A vibrating parts feeder of 31 kg stands on this support, which has to hold it level on four upright M12 threaded rods whose lower nuts set the height. Seen from above with the feeder's axis as datum, x to the right and y to the rear, the rods stand at x = -17 and 167 mm, each at y = -115.5 and 114.5 mm; the feeder's three rubber feet, 30 mm across with M8 studs pointing down, lie on a circle of 92 mm radius, the first at the right and the others 120° apart. The studs reach 25 mm below the feet and take lock nuts from underneath, the air is that of a dry workshop, and the yearly need is 120.

Three feet and four rods share no common lines, so a flat plate is the simplest link between them. It is laser cut from 15 mm 6061, then drilled and tapped in a jig and powder coated. It measures 299 x 280 mm with 10 mm corners.

The rods screw into M12 threads in the plate. At 15 mm these have more than eight turns, and the rods can end flush with the top, clear of the feeder. One nut under the plate locks each rod. The feet's studs pass through 9 mm holes, with 10 mm left below for lock nuts.

Two feet stand 29 mm outside the left pair of rods. Each carries about 101 N, so the plate bends there with 2 x 101 x 29 = 5,900 N mm. On a section modulus of 280 x 15² / 6 = 10,500 mm³ that is under 1 MPa. The thickness serves the threads and a stiff footing, not strength.

The part in CadQuery (millimetres):

```python
"""Riser plate. The origin is the machine's front left corner, on the floor: the feeder's axis stands at x = 120, y = 185.5, and the plate's top lies at z = 750."""

import cadquery as cq

CLEARANCE = {3: 3.4, 4: 4.5, 5: 5.5, 6: 6.6, 8: 9, 10: 11, 12: 13.5}

RISER_POSTS = [(x, y) for x in (103, 287) for y in (70, 300)]
TRACK_Y = 49
TRACK_HALF = 10.2
RISER = (6, 305, 48, 328, 735, 750)
WALL_R = 125
OUTLET_T = 1
OUTLET_HALF = TRACK_HALF + 0.2
TRACK_R = WALL_R + 0.1 + OUTLET_T + OUTLET_HALF  # from the middle line of the feeder's outlet back to the feeder's axis

x0, x1, y0, y1, z0, z1 = RISER
BOWL = (120, TRACK_Y + TRACK_R, z1)

plate = (
    cq.Workplane("XY", origin=(x0, y0, z0))
    .box(x1 - x0, y1 - y0, z1 - z0, centered=False)
    .edges("|Z")
    .fillet(10)
    .copyWorkplane(cq.Workplane("XY", origin=(0, 0, z1)))
    .pushPoints(RISER_POSTS)
    .hole(12)
    .copyWorkplane(cq.Workplane("XY", origin=BOWL))
    .polarArray(92, 0, 360, 3)
    .hole(CLEARANCE[8])
)

result = plate
```
